The tether of a small underwater vehicle pulls on a cross-member at the stern. Design that cross-member.

- It fits between two 8 mm plastic side plates. Their inner faces are 57.5 mm either side of the middle, which is the datum.
- An M4 x 16 socket screw comes in through each plate from outside, on the member's axis.
- A tether thimble 8 mm thick sits at the middle, bored to suit. An upright spring pin, 2 mm nominal and 20 mm long, must hold it there and must itself be gripped by the member.
- The tether pulls 150 N straight aft at the middle.
- Fresh and sea water. The screws and the pin are stainless steel 316.
- 500 a year.

This is a beam on a 115 mm span with 150 N in the middle: 150 x 115 / 4 = 4,300 N mm. In a round bar of 8 mm, less the pin's hole, that is about 88 MPa, a third of the yield of 6061-T6. A 5 mm bar would reach 350 MPa and bend for good.

Drawn bar already has the right diameter. It is sawn to 115 mm, faced, chamfered by 0.4 mm and tapped M4 at each end. The screws reach 8 mm past the plates, so the full thread is 9.5 mm deep. The plates are then clamped against the end faces.

The pin's hole is 2 mm, smaller than the free pin, whose spring grips it. It runs upright through the middle. The pull is aft, so the hole opens where bending stress is nil and costs almost no strength. Anodising protects the bar, and its holes and threads are not masked: bare aluminium against stainless steel would corrode fast in sea water. A coat of 10 µm narrows the pin's hole by about 0.01 mm and the threads by 0.02 mm, which both fits allow. The screws and the pin go in with waterproof grease, for they may scratch the coat.

CAD program (CadQuery, mm):

```python
"""Tow bar. z runs along it from the middle, across the vehicle; x points up, along the pin."""

import cadquery as cq

PLATE_IN = 57.5
TOW_D = 8
TOW_THREAD = 9.5
TOW_PIN = (2, 20)
PITCH = {2: 0.4, 2.5: 0.45, 3: 0.5, 4: 0.7, 5: 0.8, 6: 1}


def tap(body, face, d, depth):
    return body.faces(face).workplane().cboreHole(d - PITCH[d], d, depth, depth + 2 * PITCH[d])


part = cq.Workplane("XY").cylinder(2 * PLATE_IN, TOW_D / 2).edges("%CIRCLE").chamfer(0.4)
for end in (">Z", "<Z"):
    part = tap(part, end, 4, TOW_THREAD)
part = part.cut(cq.Workplane("YZ").circle(TOW_PIN[0] / 2).extrude(TOW_D, both=True))

result = part
```
